Design the plate between a robot's tool adapter and a pneumatic gripper. Measured from the adapter's axis, the adapter above offers a 31.46 mm spigot, 5 mm long, four M5 threads on a 50 mm circle at 45°, and a hole for a 4 mm dowel on the same circle at 22.5°. The gripper below is 110 x 84 mm and 66 mm high, with its centre at x = -6 mm. Four M5 x 75 screws pass up through it on a 99 x 60 mm pattern, and two 4 mm dowels stand up from it, 99 mm apart along x. The gripper lies flat against the plate. With a workpiece it weighs about 3 kg, and a hard stop can treble that load. 150 plates a year, used among chips and coolant.

Two bolt patterns have to pass through one plate, with the gripper covering its lower face. The adapter's screws therefore go in from below first, with their heads sunk 5.5 mm. In a plate 9.53 mm thick that leaves 4 mm under each head. The same thickness gives the gripper's 75 mm screws a thread of 75 - 66 = 9 mm.

I mill it from 6061-T6 in two set-ups. A 31.5 mm bore centres it on the spigot, and one dowel stops it turning.

The gripper's two dowels go into a round hole and a slot 5 mm long that points toward the hole. Two round holes would jam if the 99 mm spacing were slightly off.

The plate is 118 x 110 mm, centred with the gripper at x = -6, and leaves 7 mm of metal beside the outer threads. A trebled load of 88 N, 100 mm below, makes 9 N m, or about 250 N on a pair of adapter screws.

CAD program (CadQuery, mm):

```python
"""Gripper plate."""

from math import cos, radians, sin
import cadquery as cq

SLIP = 0.04
LEAD = 0.4
SLOT_PLAY = 1  # a slot is so much longer than its dowel is thick
CLEAR = {2: 2.4, 3: 3.4, 4: 4.5, 5: 5.5, 6: 6.6, 8: 9.0, 10: 11.0}
HEAD = {2: 3.8, 3: 5.5, 4: 7.0, 5: 8.5, 6: 10.0, 8: 13.0, 10: 16.0}  # ISO 4762
PIN = 4
ISO_PCD = 50
ISO_RECESS = 31.5
PLATE_PIN_AT = 22.5
GRIP_PLATE = (118, 110, 9.53)
GRIP_X = -6
GRIP_BOLTS = (99, 60)

w, d, t = GRIP_PLATE
plate_pin = (ISO_PCD / 2 * cos(radians(PLATE_PIN_AT)), ISO_PCD / 2 * sin(radians(PLATE_PIN_AT)))
gripper_pin = (GRIP_X - GRIP_BOLTS[0] / 2, 0)
gripper_slot = (GRIP_X + GRIP_BOLTS[0] / 2, 0)

plate = (
    cq.Workplane("XY")
    .center(GRIP_X, 0)
    .rect(w, d)
    .extrude(t)
    .edges("|Z")
    .fillet(4)
)

# recess with a lead-in at the top
plate = (
    plate.faces(">Z")
    .workplane(origin=(0, 0, t))
    .hole(ISO_RECESS)
    .faces(">Z")
    .edges(cq.selectors.RadiusNthSelector(-1))
    .chamfer(LEAD)
)

# plate screws, their heads sunk in the underside
plate = (
    plate.faces("<Z")
    .workplane(origin=(0, 0, 0))
    .polarArray(ISO_PCD / 2, 45, 360, 4)
    .cboreHole(CLEAR[5], HEAD[5] + 1, 5.5)
)

# dowel holes
plate = (
    plate.faces(">Z")
    .workplane(origin=(0, 0, t))
    .pushPoints([plate_pin, gripper_pin])
    .hole(PIN)
)

# the slot fits its dowel across, and leaves it free along the line to the other one
plate = (
    plate.faces(">Z")
    .workplane(origin=(0, 0, t))
    .pushPoints([gripper_slot])
    .slot2D(PIN + SLOT_PLAY, PIN + SLIP)
    .cutThruAll()
)

# gripper bolts
plate = (
    plate.faces(">Z")
    .workplane(origin=(GRIP_X, 0, t))
    .rarray(*GRIP_BOLTS, 2, 2)
    .hole(5)
)

result = plate
```
